This is the outer skin of the safety bumper at each end of a driverless rack carrier. Touching it anywhere round the end must press a contact strip behind it.

Heights are from the ground. The surface it mounts on is 341 mm either side of the centreline, with 96 mm corners and an end bowed at R1696, its middle 456 mm from the axle line: steel along the sides, soft foam across the end. The strip lies on that surface between heights 33 and 49 and is 3 mm thick. The body shell begins at 70, its face 4 mm outside the mounting surface. Keep 20 mm off the ground, stay within 12 mm of the shell's face, and stop 107 mm short of the axle line, where the wheels are. It will scrape rack legs and door frames for years. Make 400 a year.

The skin must be fixed to its backing and yet free to move onto the strip, so the section has two legs. A flange 2 mm thick and 14 mm high is bonded to the mounting surface just under the shell. A 3 mm web at the top joins it to an outer lip, and a 1.5 mm slit keeps lip and flange apart, so the lip swings on the web.

The lip hangs to 25 mm above the ground and thickens downward to 9.5 mm at its foot. The foot stands 9 mm proud of the shell, so it touches first. Behind the lip there is 0.5 mm to the strip, enough that it doesn't press the strip at rest.

EPDM bends and scrapes without cracking. The section is constant but runs round two corners and a bow, so I mould it in one piece, already to shape.

The model, in FreeCAD:

```python
"""Bumper."""

import math

import FreeCAD as App
import Part
from FreeCAD import Vector

SIDES = (1, -1)  # the robot's left and right
LEAD_IN = 0.5
WIDTH, LENGTH, CORNER_R, BOW_R = 690, 920, 100, 1700
GROUND = 25
SKIRT_TOP = 70
ARCH_R = 107
BUMPER_TOP, BUMPER_FOOT = 2, 9  # proud of the shell
BUMPER_BOND, BUMPER_FLANGE, BUMPER_WEB = 14, 2, 3  # the lip swings on the web, free of the bonded flange
TAPE_T = 3
FLOOR_BACK = 4


def corner_of(side, end, r):
    """Centre of a corner of the plan, and the angle at which the bow leaves it."""
    x = WIDTH / 2 - side - r
    turn = math.asin(x / (BOW_R - end - r))
    return x, LENGTH / 2 - BOW_R + (BOW_R - end - r) * math.cos(turn), turn


def plan(z, side, end=None, r=None):
    """The body's outline at height z, set back at the sides and at the bowed ends."""
    end, r = side if end is None else end, r or CORNER_R - side
    x, y, turn = corner_of(side, end, r)
    u, v = x + r * math.sin(turn), y + r * math.cos(turn)
    half = (math.pi / 2 - turn) / 2
    mx, my = x + r * math.cos(half), y + r * math.sin(half)
    edges = []
    for s in SIDES:
        side_start = Vector(s * (x + r), -s * y, z)
        side_end = Vector(s * (x + r), s * y, z)
        bow_start = Vector(s * u, s * v, z)
        bow_end = Vector(-s * u, s * v, z)
        next_side = Vector(-s * (x + r), s * y, z)
        edges += [
            Part.LineSegment(side_start, side_end).toShape(),
            Part.Arc(side_end, Vector(s * mx, s * my, z), bow_start).toShape(),
            Part.Arc(bow_start, Vector(0, s * (LENGTH / 2 - end), z), bow_end).toShape(),
            Part.Arc(bow_end, Vector(-s * mx, s * my, z), next_side).toShape(),
        ]
    return Part.Wire(edges)


def extrude(outline, height):
    """The outline filled and raised by height."""
    return Part.Face(outline).extrude(Vector(0, 0, height))


def bumper_room():
    """What the bumper leaves free: the chassis, the tape switch, and the slit between lip and flange."""
    room = extrude(plan(GROUND, FLOOR_BACK - TAPE_T - LEAD_IN), SKIRT_TOP - BUMPER_WEB - GROUND)
    room = room.cut(extrude(plan(SKIRT_TOP - BUMPER_BOND, FLOOR_BACK - BUMPER_FLANGE), BUMPER_BOND))
    room = room.fuse(extrude(plan(GROUND, FLOOR_BACK), SKIRT_TOP - GROUND))
    return room.removeSplitter()


bumper = Part.makeLoft(
    [plan(GROUND, -BUMPER_FOOT), plan(SKIRT_TOP - BUMPER_TOP, -BUMPER_TOP), plan(SKIRT_TOP, -LEAD_IN)],
    True,
    True,
)
bumper = bumper.cut(bumper_room())
front = Part.makeBox(2 * WIDTH, LENGTH - ARCH_R, 2 * SKIRT_TOP, Vector(-WIDTH, -LENGTH, 0))
bumper = bumper.common(front).removeSplitter()

result = bumper
Part.show(result)
```
